- Presses a ferrule into the outlet nipple of a reagent pump, to seal and hold the 5 mm spout tube. Tightened and loosened by finger.
- Datum: tube axis and the nipple's end face. The nipple has an M12 × 1 thread, 7 mm long. The valve's barrel stands 9.5 mm behind the end face.
- When tight, the ferrule's flat back, 8.4 mm across, stands 1.5 mm in front of the end face. The tube runs on through it.
- An arm is fitted over the joint afterwards and leaves about 10 mm beside and above the axis.
- Load: the liquid's 2 bar on the 8.4 mm mouth is 11 N, besides the tightening.
- 8,000 a year. The reagent stays inside tube and ferrule; outside it is dry, at 10 to 30 °C.

This nut must bottom on the ferrule and nowhere else. Its thread is 8 mm deep and covers 6.5 mm of the nipple's. The open end then stops 3 mm short of the valve's barrel, and the end wall 1.5 mm short of the nipple, which leaves travel for tightening as the ferrule settles.

It stays dry, so PP is enough, moulded on a core that unscrews. The liquid's 11 N is little for M12: half of π × 11.5 × 6.5 mm² gives 0.1 MPa.

The outside is 16 mm, with twelve flutes for the fingers. About 1.4 mm of wall remains under them, and the arm clears the nut by about 2 mm. The end wall is 2.2 mm thick, and its 5.2 mm bore lets it press on nearly the whole back of the ferrule.

A snout, 8 mm across and 3.8 mm long, lengthens the guide round the tube to 6 mm. A sideways push on the tube then meets the nut before it bends the tube at the ferrule.

CAD program (build123d, mm):

```python
"""Tube nut. Origin on the face that bears on the ferrule"""

from build123d import *

CUT = Mode.SUBTRACT
NIPPLE_D = 12
NUT_R = 8
NUT_DEPTH = 8


def spin(*points, start=0, arc=360, mode=Mode.ADD):
    """Revolves an outline of (r, z) about Z; (r, z, R) rounds that corner."""
    with BuildSketch(Plane.XZ.rotated((0, 0, start))) as outline:
        Polygon(*[p[:2] for p in points], align=None)
        for p in points:
            if len(p) == 3:
                fillet(outline.vertices().sort_by_distance(p[:2])[0], p[2])
    return revolve(outline.sketch, Axis.Z, arc, mode=mode)


def flute(count, radius, low, high, start=0):
    """Round grooves about Z, whose floor runs from low to high, both (r, z)."""
    way = Vector(high[0] - low[0], 0, high[1] - low[1])
    centre = Vector(low[0], 0, low[1]) + Vector(way.Z, 0, -way.X).normalized() * radius
    with PolarLocations(0, count, start):
        add(Solid.make_cylinder(radius, way.length, Plane(centre, z_dir=way)), mode=CUT)


with BuildPart() as nut:
    spin((2.6, 0), (NIPPLE_D / 2, 0), (NIPPLE_D / 2, NUT_DEPTH), (NUT_R, NUT_DEPTH), (NUT_R - 0.15, -2.2, 1), (4.1, -2.2), (4, -6), (2.7, -6))
    flute(12, 1.2, (NUT_R - 0.6, -3), (NUT_R - 0.45, NUT_DEPTH + 1), start=15)

result = nut.part
```
